The lower contact of a fuse holder grips the fuse's bottom cap and takes the string's lead: 15 A, 500 V DC, up to 80 °C, and it must keep its grip for years. Quantity is 80,000 a year.

Datum: x forward from the rail, y up, z from the holder's midplane, in mm. The cap is 10.3 in diameter and 10 long, on an upright axis at x 35.5, from y -24.8 to -14.8. It arrives end first from above, on an arc about a pin 18 in front. A housing wall backs the clip at x 25.7. Ribs lie over its upper edge at y -18.5, from x 24.4 to 30.3. The side walls are 15.2 apart. An M5 terminal screw at y -31 comes from the front and must press on a flat conductor whose front face is at x 26.5; the wire is drawn up behind it.

The cap slides in lengthwise, so blades curved round it would only catch its edge. I make a plain U with two flat blades, 6 mm wide and 10.3 apart, and flare their upper edges outward by 28° as a lead-in. The flares begin at x 31, just clear of the ribs that hold the clip down.

One strip does everything: the back of the U runs on down to y -35 as a flat tail under the terminal screw. At 6 × 0.8 mm it carries 15 A with 3.1 A/mm².

Phosphor bronze keeps its spring when warm, where plain copper would relax. It is stamped as one flat blank and formed, with 1.6 mm inside bends, twice the thickness, then tin plated. The drawing shows the blades as they sit on the fuse; the tool closes them further, and that is what gives the grip.

The part in build123d (millimetres):

```python
"""Lower fuse clip. The lower cap comes end first from above, so the blades are flat and flared along their upper edges.

Drawn upside down: x is the brief's x, y is the brief's z, and z points down from the brief's y -21.6.
"""

from math import cos, radians, sin
from build123d import *

DRAFT = 0.5
TAIL_FACE = 26.5
THIN_T = 0.8
FUSE_D = 10.3
FUSE_L = 38
FUSE_AT = (35.5, -24.8)
FUSE_MIDDLE = FUSE_AT[1] + FUSE_L / 2
CLIP_Y, CLIP_W, CLIP_R, CLIP_TAIL_W, CLIP_TAIL_END = 15.8, 6, 1.6, 6, 35
CLIP_BACKS = (21, TAIL_FACE - THIN_T)  # upper, lower
CLIP_FLARE = 28


def turned(point, angle, about=(0, 0)):
    x, y, a = *point, radians(angle)
    return about[0] + x * cos(a) - y * sin(a), about[1] + x * sin(a) + y * cos(a)


def pad(x0, y0, x1, y1, z0, z1, mode=Mode.ADD, r=0, draft=DRAFT, plane=Plane.XY):
    """A rectangular rib or pocket that narrows from z0 to z1."""
    with BuildSketch(plane.offset(z0)) as outline:
        with Locations(((x0 + x1) / 2, (y0 + y1) / 2)):
            Rectangle(abs(x1 - x0), abs(y1 - y0))
        if r:
            fillet(outline.vertices(), r)
    return extrude(outline.sketch, z1 - z0, taper=draft, mode=mode)


def bend_radii(path, r):
    return r if isinstance(r, list) else [r] * (len(path) - 2)


def strip(path, t, r, z0, z1, plane=Plane.XY):
    """Strip of thickness t, bent along its centre line with inside radius r, or one for each bend."""
    with BuildSketch(plane.offset(z0)) as section:
        with BuildLine():
            FilletPolyline(*path, radius=[inside + t / 2 for inside in bend_radii(path, r)])
        trace(line_width=t)
    extrude(section.sketch, z1 - z0, dir=plane.z_dir)


def both_sides(half):
    return [(x, -y) for x, y in half] + half[::-1]


CLIP_SIDE = (FUSE_D + THIN_T) / 2
CLIP_TAILS = (CLIP_TAIL_END - FUSE_MIDDLE - CLIP_Y, CLIP_TAIL_END + FUSE_MIDDLE - CLIP_Y)
WING_XS, WING_ROOT = (FUSE_AT[0] - 4.5, FUSE_AT[0] + 3), (CLIP_SIDE, -CLIP_W / 2 - 0.5)
WING_PATH = [(CLIP_SIDE, 0), WING_ROOT, turned((0, -1.7), CLIP_FLARE, WING_ROOT)]
LOWER_CLIP_PATH = both_sides([(WING_XS[1], CLIP_SIDE), (CLIP_BACKS[1] + THIN_T / 2, CLIP_SIDE)])


def clip_tail(back, length):
    pad(back, -CLIP_TAIL_W / 2, back + THIN_T, CLIP_TAIL_W / 2, 0, length, draft=0)


with BuildPart() as clip:
    strip(LOWER_CLIP_PATH, THIN_T, CLIP_R, -CLIP_W / 2, CLIP_W / 2)
    for side in (-1, 1):
        strip([(side * y, z) for y, z in WING_PATH], THIN_T, CLIP_R, *WING_XS, Plane.YZ)
    clip_tail(CLIP_BACKS[1], CLIP_TAILS[1])

result = clip.part
```
